- 800,000 a year, four to each toy drone.
- Job: carry a gear and a propeller, and hold them down against the propeller's lift.
- Datum: lower face of the lower bush, z up along the axis.
- Bushes: oil-filled bronze, bore 1.5 mm, from z 0 to 2.5 and from z 6 to 8.5. The shaft is put in from below.
- Gear: plastic, bore 1.28 mm, from z 8.6 to 10.9. The bore has a lead-in at the lower face, 1.52 mm wide and 0.2 mm deep.
- Propeller hub: plastic, bore 1.28 mm, from z 10.9 to 15. Both are pushed on from above and must turn with the shaft.
- Below: a fixed pad at z -0.85.
- Loads: 0.45 N lift, 4.2 mN m, up to 9,200 rpm.
- Environment: grass and damp hands, with no seal.

Lift pulls the shaft upward, so it needs a shoulder under the lower bush. At this volume I cold head it from 304 stainless wire: the head is upset and the thinner end extruded without chips, and damp does not rust it.

The head is 2.6 mm across and 0.6 mm thick, and bears on the bush's face. In flight it leaves 0.25 mm over the pad. The journal is ground to 1.47 mm, 0.03 mm under the bore, and runs through both bushes.

Above it the seat drops to 1.3 mm and is knurled to bite into the plastic bores. The raised knurl, about 1.45 mm, still passes the 1.5 mm bushes as the shaft goes in. The small shoulder stops the gear from inside its lead-in, so the journal is 8.7 mm long. With 8.6 mm the 1.47 mm shoulder slips into the 1.52 mm lead-in too late: the gear sinks about 0.09 mm below its place, which leaves the shaft 0.06 mm of end play instead of 0.15 mm. With 8.7 mm the gear stops 0.11 mm above the upper bush when the head is 0.05 mm below the lower one, and the end play is 0.11 + 0.05 = 0.16 mm. The seat ends at z 14.8, just short of the hub's bore. At 4.2 mN m its shear stress is only 16 x 4.2 / (π x 1.3³) = 10 MPa.

The model, in build123d:

```python
"""Rotor shaft. Its z = 0 is the face under the head, drawn 0.05 mm below the lower bush.

GEAR_Z, SHAFT_TOP and the other levels count from 10.9 mm below the lower bush's lower face.
"""

from build123d import *

ARM_LOW = 9.8
COVER_LIP_H = 1.6
GEAR_Z = 19.5
CARRIER_Z = ARM_LOW + COVER_LIP_H
BUSH_FLANGE_T = 0.5
JOURNAL_D = 1.47
SEAT_D = 1.3
SHAFT_Z, SHAFT_TOP, SHAFT_HEAD_D, SHAFT_HEAD_T = CARRIER_Z - BUSH_FLANGE_T - 0.05, 25.7, 2.6, 0.6


def shaft_profile():
    """From the face under the head: the journal, whose end stops the gear inside its lead-in, then the knurled seat of gear and hub."""
    step, tip, head = GEAR_Z - SHAFT_Z, SHAFT_TOP - SHAFT_Z, SHAFT_HEAD_D / 2
    return [(0, -SHAFT_HEAD_T), (head - 0.2, -SHAFT_HEAD_T), (head, 0.2 - SHAFT_HEAD_T), (head, 0), (JOURNAL_D / 2, 0), (JOURNAL_D / 2, step + 0.05),
            (SEAT_D / 2, step + 0.2), (SEAT_D / 2, tip - 0.3), (SEAT_D / 2 - 0.2, tip), (0, tip)]


with BuildPart() as shaft:
    with BuildSketch(Plane.XZ):
        Polygon(*shaft_profile(), align=None)
    revolve(axis=Axis.Z)

result = shaft.part
```
